- Upright wall between the front and rear halves of a benchtop instrument; it carries the controller board.
- Datum: x from the centreline, z from the bench, y from the wall's rear face.
- Stands on a base plate at z 35; M3 screws come up at x 0 and ±150, 10 in front of the rear face.
- Rear housing clamps to the rear face with M3 screws at x ±202, z 60 and 110.
- The cover slides over it from the front: 432 wide inside, roof at z 378.5.
- Board 300 x 150 on the rear side, centred at x 0, z 260. M3 points: x -145, 13 and 145 at z 190 and 330; x ±110 at z 260.
- Cable bundles pass in grommets made for a 20 mm hole in a 1.5 mm wall, at (0, 90), (-90, 90) and (-180, 250).
- Two fans behind it draw 11 m³/h each from the front half.
- 400 needed each year.

The grommets ask for 1.5 mm sheet, and the board is light, so I use steel DC01 of that thickness, laser-cut, bent and powder coated.

The wall is 428 mm wide and ends at z 378. That leaves 2 mm each side and 0.5 mm under the roof for the cover to slide over. Flanges 18 mm deep at top and bottom stiffen the sheet, and the bottom one stands on the base plate.

Threads in 1.5 mm sheet are too short for M3. The bottom flange has 4.2 mm holes for clinch nuts, and the board's eight points have the same holes for clinch standoffs. The rear housing's screws pass through 3.4 mm holes.

Air for the fans passes through ten slots of 60 x 6 mm in two groups, 35 cm² in all. At 22 m³/h the air moves at about 1.7 m/s, so the slots hardly throttle the fans.

The model, in CadQuery:

```python
"""Bulkhead. x and z are the brief's; y runs rearward from 336 in front of the wall's rear face."""

import cadquery as cq

SIDES = (-1, 1)
CLEAR = {2.5: 2.9, 3: 3.4, 4: 4.5, 5: 5.5}  # clearance holes
CLINCH = 4.2  # hole of a self-clinching nut or standoff M3
HALF = 217.5
TOP = 380
COVER_DEPTH = 336
SKIN = 1.5
INSIDE = HALF - SKIN
FLANGE = 18
GROMMETS = {"low": (0, 90), "high": (-180, 250), "chamber": (-90, 90)}
BASE_TOP = 35
REAR_SCREWS = (-150, 0, 150)
BULKHEAD_SCREW_Y = 326
REAR_TIES = [(s * 202, z) for s in SIDES for z in (60, 110)]
BOARD_Z = 260
BOARD_HOLES = [(x, s * 70) for x in (-145, -13, 145) for s in SIDES] + [(s * 110, 0) for s in SIDES]

front, half, top = COVER_DEPTH - FLANGE, INSIDE - 2, TOP - SKIN - 0.5
height = top - BASE_TOP

# Bent sheet: the inside radius is SKIN
inner = (
    cq.Workplane("XY", origin=(0, front, BASE_TOP + SKIN))
    .box(2 * half, FLANGE - SKIN, height - 2 * SKIN, centered=(True, False, False))
    .edges("|X and >Y")
    .fillet(SKIN)
)
bulkhead = (
    cq.Workplane("XY", origin=(0, front, BASE_TOP))
    .box(2 * half, FLANGE, height, centered=(True, False, False))
    .edges("|X and >Y")
    .fillet(2 * SKIN)
    .cut(inner)
)

base = cq.Workplane("XY", origin=(0, 0, BASE_TOP))
rear = cq.Workplane("XZ", origin=(0, COVER_DEPTH, 0))

bulkhead = (
    bulkhead.copyWorkplane(base)
    .pushPoints([(x, BULKHEAD_SCREW_Y) for x in REAR_SCREWS])
    .circle(CLINCH / 2)
    .cutBlind(SKIN)
    .copyWorkplane(rear)
    .pushPoints(REAR_TIES)
    .circle(CLEAR[3] / 2)
    .cutBlind(SKIN)
    .copyWorkplane(rear)
    .pushPoints([(-x, BOARD_Z + y) for x, y in BOARD_HOLES])  # the board is seen from the rear
    .circle(CLINCH / 2)
    .cutBlind(SKIN)
    .copyWorkplane(rear)
    .pushPoints(list(GROMMETS.values()))
    .circle(20 / 2)
    .cutBlind(SKIN)
    # air passes to the fans
    .copyWorkplane(rear)
    .pushPoints([(x + 12 * i, 90) for x in (-140, 140) for i in range(-2, 3)])
    .slot2D(60, 6, 90)
    .cutBlind(SKIN)
)

result = bulkhead
```
